Design the side plate that holds a 12 g tilting camera in a racing drone. Two identical ones stand upright, 28 mm apart inside, one on each side of the camera; that makes 1,000 a year.

Datum: the middle of the plate's slots, at the lower deck's upper face. x points to the tail, y up.

- The lower deck is 4 mm thick, below y = 0. The lid is 2 mm thick, from y = 40 up. Both have slots 15 × 2.2 mm centred on x = 0, with relieved ends.
- The camera pivots on an M2 screw at (−3, 29), whose clamping friction holds the angle.
- A second M2 screw in the camera sits 7.5 mm from the pivot, straight below it when the view is level. It swings forward as the camera tilts up, and must be stopped at 0° and 55°.
- Some owners fit the camera upside down.

Crashes hit this area first.

The plate has to locate itself without screws, carry the pivot and stop the tilt. I rout it from 2 mm 7075-T6.

Tabs 14.8 mm long reach through both decks and end flush, 4 mm below and 2 mm above. The shoulders between them are exactly 40 mm apart, so the lid traps the plate. Small round reliefs of 0.85 mm radius at the tabs' roots let the shoulders sit flat.

The guide slot is a 55° arc, 2.2 mm wide, at 7.5 mm radius; its ends are the stops. A twin opposite serves an inverted camera. The body is 20.6 mm wide, but with a straight front edge the slot's forward end would come within 0.1 mm of it. The front therefore bulges to a 16 mm radius, which leaves about 5 mm of metal there. The tail edge stays straight. The outline is flat and has no handed features, so one part serves both sides.

CAD program (build123d, mm):

```python
"""Camera plate. Lies flat: +x is toward the tail, y is the height above the deck."""

from build123d import *

FRAME_T, PLATE_T, CAGE_H = 4, 2, 40
M2_CLEAR = 2.2
TOP_CORNER_R = 3
CHEEK_L = 20.6
CHEEK_BULGE_R = 16
TAB_L = 14.8
TAB_RELIEF_R = 0.85
BULGE_H, LOW_HOLE = 28, (-6.5, 12)
PIVOT_AHEAD, PIVOT_H, GUIDE_R = 3, 29, 7.5  # ahead of the tabs' middle, so that a straight key to the pivot screw passes the frame post that stands outside the plate
TILT_RANGE = (0, 55)
LEAD_IN = 0.3

with BuildPart() as plate:
    with BuildSketch() as outline:
        with Locations((0, BULGE_H)):
            Circle(CHEEK_BULGE_R)
        Rectangle(2 * CHEEK_BULGE_R, CAGE_H, align=(Align.MAX, Align.MIN), mode=Mode.INTERSECT)
        Rectangle(CHEEK_L, CAGE_H, align=(Align.CENTER, Align.MIN))
        fillet([v for v in outline.vertices() if 0 < v.Y < BULGE_H and abs(v.X + CHEEK_L / 2) < 0.01], TOP_CORNER_R)
        with Locations((0, -FRAME_T)):
            Rectangle(TAB_L, FRAME_T + CAGE_H + PLATE_T, align=(Align.CENTER, Align.MIN))
        with Locations((0, CAGE_H / 2)), GridLocations(TAB_L + 2 * TAB_RELIEF_R, CAGE_H, 2, 2):
            Circle(TAB_RELIEF_R, mode=Mode.SUBTRACT)
        chamfer(outline.vertices().group_by(Axis.Y)[0] + outline.vertices().group_by(Axis.Y)[-1], LEAD_IN)
    extrude(amount=PLATE_T)
    with Locations((*LOW_HOLE, PLATE_T), (-PIVOT_AHEAD, PIVOT_H, PLATE_T)):
        Hole(M2_CLEAR / 2)
    with BuildLine(mode=Mode.PRIVATE) as swing:
        CenterArc((0, 0), GUIDE_R, 270 - TILT_RANGE[1], TILT_RANGE[1] - TILT_RANGE[0])
    with BuildSketch():  # the guide screw's slot, and its twin for a camera that is fitted upside down
        with Locations((-PIVOT_AHEAD, PIVOT_H)), PolarLocations(0, 2):
            SlotArc(swing.wire(), M2_CLEAR)
    extrude(amount=PLATE_T, mode=Mode.SUBTRACT)

result = plate.part
```
